For a miniature camera that works in bright sun: the layer between image sensor and lens mount.

- Datum: centre of the sensor's cover glass, on its front face.
- The glass is 2.55 mm wide and 2.3 mm tall. Light must reach it only through the lens, not round the edge.
- In front, a lens mount of the same outline is glued on.
- The lens is 1.5 mm in diameter. Its flat rear face sits 0.25 mm from the glass and slides 0.05 mm each way for focusing. It must not be able to drop onto the glass.
- Loads: handling only. The whole head hangs on a weak drive, so every milligram counts.
- Ten a year.

Thickness comes from the focusing range. At its rearmost the lens is 0.25 − 0.05 = 0.20 mm from the glass, so a 0.2 mm spacer just lets it get there, and then stops it.

For that stop, the bore must be smaller than the lens: 1.4 mm leaves a ledge 0.05 mm wide under the rim. The same ledge hides the gap round the lens from the sensor.

The outline matches the cover glass, 2.55 × 2.3 mm, so the opaque sheet masks all of its front face outside the bore. It also lets the builder align sensor, spacer and mount by their edges, without pins.

The spacer alone doesn't keep out all stray light: it would leave the four sides of the glass bare, and bright sun would get in there. So once sensor, spacer and mount are aligned and glued, the builder coats their sides with opaque black epoxy, 0.1 mm thick, from 0.1 mm up the mount's sides back to the circuit board. That covers the glue lines on both faces of the spacer too. Round a sensor 0.7 mm high, a spacer of 0.2 mm and 0.1 mm of the mount it adds about 1.1 mg. The coating is brushed on in assembly, so the model below is the spacer that is cut.

Dark phenolic laminate is opaque, light and flat. One laser cut gives outline and bore, and the piece weighs about 1 mg.

The part in build123d (millimetres):

```python
"""Lens spacer. It masks the front face of the sensor's cover glass round the image; black epoxy, brushed on in assembly, masks the sides."""

from build123d import *

SENSOR_W = 2.55
SENSOR_H = 2.3
LENS_SPACER_T = 0.2
LENS_SPACER_BORE = 1.4


def between(a, b):
    """The corners of the rectangle that spans a across and b up."""
    return [(a[0], b[0]), (a[1], b[0]), (a[1], b[1]), (a[0], b[1])]


def about(size, middle=0.0):
    return (middle - size / 2, middle + size / 2)


SENSOR_OUTLINE = between(about(SENSOR_W), about(SENSOR_H))
outline = SENSOR_OUTLINE
thickness = LENS_SPACER_T
tabs = ()
windows = ()
holes = [((0, 0), LENS_SPACER_BORE)]
corner = 0.0

with BuildPart() as part:
    with BuildSketch() as sketch:
        Polygon(*outline, align=None)
        if corner:
            chamfer(sketch.vertices(), corner)
        for tab in tabs:
            Polygon(*tab, align=None)
        for window in windows:
            Polygon(*window, align=None, mode=Mode.SUBTRACT)
        for centre, diameter in holes:
            with Locations(centre):
                Circle(diameter / 2, mode=Mode.SUBTRACT)
    extrude(amount=thickness)

result = part.part
```
